A fence bar runs beside a conveyor, and two of these hold it above an aluminium beam. Each cell takes two, so 240 a year.

Datum: top of the beam, directly under the fence's rear face. The fence has an M6 thread in that face, 70.6 mm up. The beam has an M6 thread 20 mm behind the face, and its top surface ends 40 mm behind. The fence's height must be adjustable by 3 mm up and down, as it is screwed to a stop bar whose gap over the belt is set with a shim.

Assume that one bracket takes a full 100 N hand push, square to the fence. It must not stay bent. The area is wiped wet.

An L-shaped bracket joins the upright face to the flat beam with one bend. It is laser-cut from 4 mm stainless 304, for the wet wiping, and is 40 mm wide.

The foot is 38 mm deep, so it stays on the 40 mm of beam behind the fence. Its round hole is 6.6 mm. The upright ends 15 mm above the fence's thread. There a vertical slot, 6.6 mm wide, lets the screw move 3 mm each way.

The weakest section is the foot at its hole, where 33.4 mm of width remains. The push gives 100 × 70.6 = 7060 N mm there, over 33.4 × 4² / 6 = 89 mm³. That is 79 MPa, well under the roughly 200 MPa at which 304 yields.

CAD program (FreeCAD, mm):

```python
"""Fence bracket."""

import math
import FreeCAD as App
import Part
from FreeCAD import Vector

NOSE_D = 50
NOSE_Z = 760
BELT_T = 5
BED_DROP, GUIDE_GAP, GUIDE_SETTING = 0.4, 1, 3
BED_TOP = NOSE_Z + NOSE_D / 2 - BED_DROP
GUIDE_UNDERSIDE = BED_TOP + BELT_T + GUIDE_GAP
STOP_BAR_SECTION = (20, 40)
STOP_BAR_Z = GUIDE_UNDERSIDE + STOP_BAR_SECTION[1] / 2
BED_Z, BED_HEIGHT = 620, 120
CLEARANCE = {2: 2.4, 3: 3.4, 4: 4.5, 5: 5.5, 6: 6.6, 8: 9, 10: 11}
BEND_RADIUS = {2: 2, 3: 4, 4: 5, 5: 7, 6: 9}  # inside, by the sheet's thickness
UP = Vector(0, 0, 1)
RIGHT = Vector(1, 0, 0)


def slot(center, travel, screw, depth):
    """Lets its screw go `travel` up or down."""
    r = CLEARANCE[screw] / 2
    side = Vector(0, r, 0)
    top, bottom = center + UP * travel, center - UP * travel
    outline = Part.Wire([
        Part.LineSegment(bottom + side, top + side).toShape(),
        Part.Arc(top + side, top + UP * r, top - side).toShape(),
        Part.LineSegment(top - side, bottom - side).toShape(),
        Part.Arc(bottom - side, bottom - UP * r, bottom + side).toShape(),
    ])
    return Part.Face(outline).extrude(RIGHT * depth)


def bent_sheet(width, height, foot, t):
    """An upright leg and a foot, with a bend between them; their outer faces lie on x = 0 and z = 0."""
    r = BEND_RADIUS[t]
    bend = r + t

    def point(x, z):
        return Vector(x, -width / 2, z)

    def middle(radius):
        offset = bend - radius * math.sqrt(0.5)
        return point(offset, offset)

    section = Part.Wire([
        Part.LineSegment(point(0, height), point(0, bend)).toShape(),
        Part.Arc(point(0, bend), middle(r + t), point(bend, 0)).toShape(),
        Part.LineSegment(point(bend, 0), point(foot, 0)).toShape(),
        Part.LineSegment(point(foot, 0), point(foot, t)).toShape(),
        Part.LineSegment(point(foot, t), point(bend, t)).toShape(),
        Part.Arc(point(bend, t), middle(r), point(t, bend)).toShape(),
        Part.LineSegment(point(t, bend), point(t, height)).toShape(),
        Part.LineSegment(point(t, height), point(0, height)).toShape(),
    ])
    return Part.Face(section).extrude(Vector(0, width, 0))


BRACKET_T = 4
FENCE_RISE = STOP_BAR_Z - BED_Z - BED_HEIGHT
FENCE_FOOT, FENCE_SCREW = Vector(20, 0, 0), Vector(0, 0, FENCE_RISE)

angle = bent_sheet(40, FENCE_RISE + 15, 38, BRACKET_T)
angle = angle.cut(Part.makeCylinder(CLEARANCE[6] / 2, BRACKET_T, FENCE_FOOT))
angle = angle.cut(slot(FENCE_SCREW, GUIDE_SETTING, 6, BRACKET_T))

result = angle
Part.show(result)
```
